Please design the moving piston and rod of a small spring-closed air gripper. Take the rod's front end as datum, with the gripper closed.

The front end seats in a rack's socket, 11.5 × 8 mm with 2.1 mm corners, 2.5 deep and rounded 0.75 mm at its floor. An M4 screw comes through the rack and reaches 7.2 mm into the rod. The rod must not turn while that screw is tightened. The rack slides in a 22 H7 bore of its own. Behind the rack the rod runs in a 12 H7 aluminium guide with a twin-lip packing, fitted beforehand.

The guide's rear face lies at 15.4 and must stop the opening stroke after 10 mm. A spring, 18.4 mm inside, stands on that face and is 34 mm long when closed. The cylinder has a 25 mm bore, and its floor, at 60.4, stops the closing stroke. The bore is sealed by a 25 × 19 × 2.4 packing. A ring magnet, 20 × 10 × 5, rides at the rear and must take no blows. Air pushes with up to 344 N. Yearly need: 1,000.

One piece of C45 replaces a screwed joint between rod and head. It is turned, ground on the rod and hard chromed, because the rod slides in both a guide and a seal.

The front is a tang, 7.8 mm wide and 3 long, which keys in the socket while the screw is tightened. Its 0.2 mm of play lets the rack find its own centre. A 1 mm cone behind it opens the packing's lips gently.

The 11.97 mm rod ends at a 17.5 mm collar, 25.4 mm from the front, so the collar meets the guide after 10 mm. The collar is 24 mm long and also centres the spring, whose rear end rests on the head.

The head is 24.5 mm across, 0.25 mm clear of the bore a side, so only the packing touches. Behind it a 9.8 mm boss carries the magnet and stands 0.5 mm beyond it, so the boss takes the stop.

CAD program (CadQuery, mm):

```python
"""Piston. Tang, rod, stop collar, head and magnet boss in one piece; the tang ends at z = 0."""

import math
import cadquery as cq

STROKE = 10  # of the piston and of each jaw: 20 on the diameter
BORE = 25
ROD_BORE = 12
SMALL_EDGE = 0.3
ROOT = 0.4  # radius at turned shoulders
LEAD_IN = 1  # length of the cones that a seal passes
LEAD_ANGLE = 30
LEAD_RISE = LEAD_IN * math.tan(math.radians(LEAD_ANGLE))
DRILL_POINT = 140
TAP_DRILL = {4: 3.3, 5: 4.2}
SCREW_M = 4
SCREW_THREAD, SCREW_DRILL = 9, 11.5
MODULE = 1
TOOTH_PITCH = math.pi * MODULE
RACK_TEETH = 4  # in each row; they set the rack's length
END_TOOTH = 1.2  # from the end of a rack to the middle of its first tooth
HEAD_L = 37
STEP_L = 5
NECK_L = 10
STEP_Z = -HEAD_L - STEP_L
NECK_Z = STEP_Z - NECK_L
SHAFT_Z = -24.5
SPIGOT_L = 5.5
SPIGOT_Z = NECK_Z - SPIGOT_L
SPRING_SEAT_DEPTH = 9.5
SPRING_SEAT_Z = SPIGOT_Z + SPRING_SEAT_DEPTH
PACKING_GROOVE_W = 2.65
PISTON_GROOVE_D = 19
RACK_Z = SHAFT_Z + END_TOOTH  # front end, closed
RACK_L = 2 * END_TOOTH + (RACK_TEETH - 1) * TOOTH_PITCH
SOCKET_W = 8
SOCKET_DEPTH = 2.5
SPRING_FITTED = 34
ROD_END_Z = RACK_Z - RACK_L + SOCKET_DEPTH
ROD_D = ROD_BORE - 0.03
TANG_D, TANG_W, TANG_L = ROD_D - 2 * LEAD_RISE, SOCKET_W - 0.2, SOCKET_DEPTH + 0.5
TANG_EDGE = 0.8  # lead-in, which also clears the socket's root
RELIEF_W, RELIEF_DEPTH = 1.3, 0.25  # run-out for the grinding wheel
ROD_L = ROD_END_Z - SPRING_SEAT_Z + STROKE
COLLAR_D = 17.5  # centres the spring, and stops the opening stroke on the body
COLLAR_L = SPRING_FITTED - STROKE
PISTON_D = BORE - 0.5  # rack and rod carry the head clear of the bore, which only the packing touches
PISTON_L = 5.5
MAGNET_BORE = 10
MAGNET_T = 5
BOSS_D = MAGNET_BORE - 0.2  # carries the magnet, and stops the closing stroke on the cylinder
BOSS_L = MAGNET_T + 0.5
PISTON_FRONT = -ROD_L - COLLAR_L
PISTON_BACK = PISTON_FRONT - PISTON_L
PISTON_END = PISTON_BACK - BOSS_L
PISTON_GROOVE_Z = PISTON_FRONT - PISTON_L / 2


def rims(*places):
    """Picks the circular edges of diameter d at height z, for each (d, z)."""
    return lambda e: any(abs(2 * e.radius() - d) < 1e-4 and abs(e.Center().z - z) < 1e-4 for d, z in places)


def point_length(d):
    """Length of a drill's point."""
    return d / 2 / math.tan(math.radians(DRILL_POINT / 2))


def turned(outline):
    """A solid of revolution about z, from (radius, z) points."""
    return cq.Workplane("XZ").polyline(outline).close().revolve(360, (0, 0), (0, 1))


def tapped(m, thread, drill):
    """A blind tapped hole down from z = 0."""
    d = TAP_DRILL[m]
    return turned([
        (0, 0),
        (m / 2, 0),
        (m / 2, -thread),
        (d / 2, -thread - point_length(m - d)),
        (d / 2, -drill),
        (0, -drill - point_length(d)),
    ])


tang = (
    cq.Workplane("XY")
    .circle(TANG_D / 2)
    .extrude(-TANG_L)
    .intersect(cq.Workplane("XY").rect(ROD_D, TANG_W).extrude(-TANG_L))
    .faces(">Z")
    .edges()
    .chamfer(TANG_EDGE)
)

relief_r = ROD_D / 2 - RELIEF_DEPTH
groove_top = PISTON_GROOVE_Z + PACKING_GROOVE_W / 2
groove_bottom = PISTON_GROOVE_Z - PACKING_GROOVE_W / 2
body = turned([
    (0, -TANG_L),
    (TANG_D / 2, -TANG_L),
    (ROD_D / 2, -TANG_L - LEAD_IN),
    (ROD_D / 2, -ROD_L + RELIEF_W),
    (relief_r, -ROD_L + RELIEF_W),
    (relief_r, -ROD_L),
    (COLLAR_D / 2, -ROD_L),
    (COLLAR_D / 2, PISTON_FRONT),
    (PISTON_D / 2, PISTON_FRONT),
    (PISTON_D / 2, groove_top),
    (PISTON_GROOVE_D / 2, groove_top),
    (PISTON_GROOVE_D / 2, groove_bottom),
    (PISTON_D / 2, groove_bottom),
    (PISTON_D / 2, PISTON_BACK),
    (BOSS_D / 2, PISTON_BACK),
    (BOSS_D / 2, PISTON_END),
    (0, PISTON_END),
])
body = (
    body.edges("%CIRCLE")
    .filter(rims((COLLAR_D, -ROD_L), (PISTON_D, PISTON_FRONT), (PISTON_D, PISTON_BACK), (BOSS_D, PISTON_END)))
    .chamfer(SMALL_EDGE)
)
body = (
    body.edges("%CIRCLE")
    .filter(rims((COLLAR_D, PISTON_FRONT), (BOSS_D, PISTON_BACK)))
    .fillet(ROOT)
)

result = body.union(tang).cut(tapped(SCREW_M, SCREW_THREAD, SCREW_DRILL))
```
